This is the outer skirt round one half of a robot's base, at the end that meets the charging dock. Quantity: 150 a year.

Datum: the robot's centre on the floor, x toward the shelves, y toward the dock. The other half-skirt meets this one at y = 0. The deck's top is at 199.5 and its half width is 204, with M4 threads at x ±197, y 60 and x ±90, y 292. A chassis 209 in half width lies at 82 to 87. A trim cap covers everything above 178.

The charging block's face, 124 × 40, is centred at x 0, height 152, and stands at y 317. A scanner needs a clear view below 81 from y 248 outward. On the shelf side a Ø100 wheel, centred at y 195 and height 50, reaches out to x 218. Shoes will knock the skirt, and its rim must clear the floor by at least 20.

A wall this large and curved, 150 times a year, suits thermoformed ABS: the tool is cheap, and the sheet takes knocks. It forms over a raised tool, so the sides widen downward by 1.5° to release, and the wall comes out at 2.8.

The top turns inward as a flange that lies on the deck, 24 wide at the sides, with four Ø5 holes for the M4 screws. The rim ends 28 above the floor. The inside clears the chassis by about 5.

The router cuts the openings. The dock window is 130 × 44, which leaves 3 at each end of the charging block and 2 above and below. The scanner's opening takes away all below 81 from y 248. On the shelf side the wheel reaches as far as the skirt itself, so an arch runs from y 141 into that opening and up to 104, 4 clear of the wheel. The arch's upper corners have a radius of 20, so the curve ends at 84, above the scanner's opening, and the wall between the two cuts ends level at 81. A radius of 30 would end at 74, and leave a sharp thorn of wall at y 248, 7 long and at most 0.8 wide.

The part in build123d (millimetres):

```python
"""Dock skirt."""

import functools
import math
from build123d import *

PLATE = 4.76
SHELL_HOLE = 5
CHASSIS_Z = 82
BASE_GAP = 108
CHASSIS_TOP = CHASSIS_Z + PLATE
DECK_Z = CHASSIS_TOP + BASE_GAP
DECK_TOP = DECK_Z + PLATE
WALL = 3
GAP = 0.5
PAST = 20
SKIRT_WALL = 2.8
BASE_X, BASE_Y, BASE_R, BASE_BOW, BOW_R = 214, 313, 48, 4, 1500
SKIRT_Z, SKIRT_DRAFT, SHOULDER_R, SKIRT_FLANGE = 28, 1.5, 8, 24
SLOT_Y = 248
SLOT_TOP = 81
OMNI_Y = 195
OMNI_D = 100
ARCH_GAP = 4
ARCH_Y = OMNI_Y - OMNI_D / 2 - ARCH_GAP
SKIRT_SCREWS = ((-197, 60), (197, 60), (-90, 292), (90, 292))
DOCK_HALF = 62
DOCK_Z = (132, 172)


def tan(angle):
    return math.tan(math.radians(angle))


def cos(angle):
    return math.cos(math.radians(angle))


def span(x, y, z):
    """A box between two values on each axis."""
    return Solid.make_box(abs(x[1] - x[0]), abs(y[1] - y[0]), abs(z[1] - z[0]), Plane((min(x), min(y), min(z))))


FAR = 400  # past every face of the body, across it


def base_plan(inset, longer=0):
    """The base from above: straight front and back, bowed ends, round corners."""
    x, y = BASE_X - inset, BASE_Y + longer - inset / cos(BASE_BOW)
    corner = y - x * tan(BASE_BOW)
    with BuildSketch() as plan:
        Polygon((-x, -corner), (0, -y), (x, -corner), (x, corner), (0, y), (-x, corner), align=None)
        fillet(plan.vertices().filter_by(lambda v: abs(v.X) < 1), BOW_R - inset)
        fillet(plan.vertices().filter_by(lambda v: abs(v.X) > x - 1), BASE_R - inset)
    return plan.sketch


@functools.cache
def base_body(inset, top, bottom):
    """The drafted block under the skirt and its trim, with a round shoulder."""
    with BuildPart() as body:
        for z in (bottom, top):
            with BuildSketch(Plane.XY.offset(z)):
                add(base_plan(inset + (z - DECK_TOP) * tan(SKIRT_DRAFT)))
        loft(ruled=True)
        fillet(body.faces().sort_by(Axis.Z)[-1].edges(), SHOULDER_R - inset)
    return body.part


def skirt_opening():
    with BuildSketch() as opening:
        RectangleRounded(2 * (BASE_X - SKIRT_FLANGE), 2 * (BASE_Y - SKIRT_FLANGE - 6), BASE_R - 10)
    return opening.sketch


def dock_window():
    """For the charging block."""
    with BuildSketch(Plane.XZ.offset(-BASE_Y)) as window:
        with Locations((0, sum(DOCK_Z) / 2)):
            RectangleRounded(2 * DOCK_HALF + 6, DOCK_Z[1] - DOCK_Z[0] + 4, 4)
    return window.sketch


def wheel_arch(side):
    """Toward the shelves the omni wheels stand flush with the skirt."""
    top = OMNI_D + ARCH_GAP
    with BuildSketch(Plane.YZ.offset(side * BASE_X)) as arch:
        Polygon((ARCH_Y, SKIRT_Z - 8), (SLOT_Y, SKIRT_Z - 8), (SLOT_Y, top), (ARCH_Y, top), align=None)
        fillet(arch.vertices().group_by(Axis.Y)[-1], 20)  # ends above SLOT_TOP, or a thorn of wall would hang between the cuts
    return arch.sketch


dock = True

with BuildPart() as skirt:
    add(base_body(WALL - SKIRT_WALL, DECK_TOP + SKIRT_WALL, SKIRT_Z))
    add(base_body(WALL, DECK_TOP, SKIRT_Z - PAST), mode=Mode.SUBTRACT)
    split(bisect_by=Plane.XZ.offset(-GAP), keep=Keep.BOTTOM)
    add(span((-FAR, FAR), (SLOT_Y, FAR), (0, SLOT_TOP)), mode=Mode.SUBTRACT)
    with BuildSketch(Plane.XY.offset(DECK_TOP)):
        add(skirt_opening())
        with Locations(SKIRT_SCREWS):
            Circle(SHELL_HOLE / 2)
    extrude(amount=2 * WALL, both=True, mode=Mode.SUBTRACT)
    extrude(wheel_arch(1 if dock else -1), amount=15, both=True, mode=Mode.SUBTRACT)
    if dock:
        extrude(dock_window(), amount=15, both=True, mode=Mode.SUBTRACT)

result = skirt.part
```
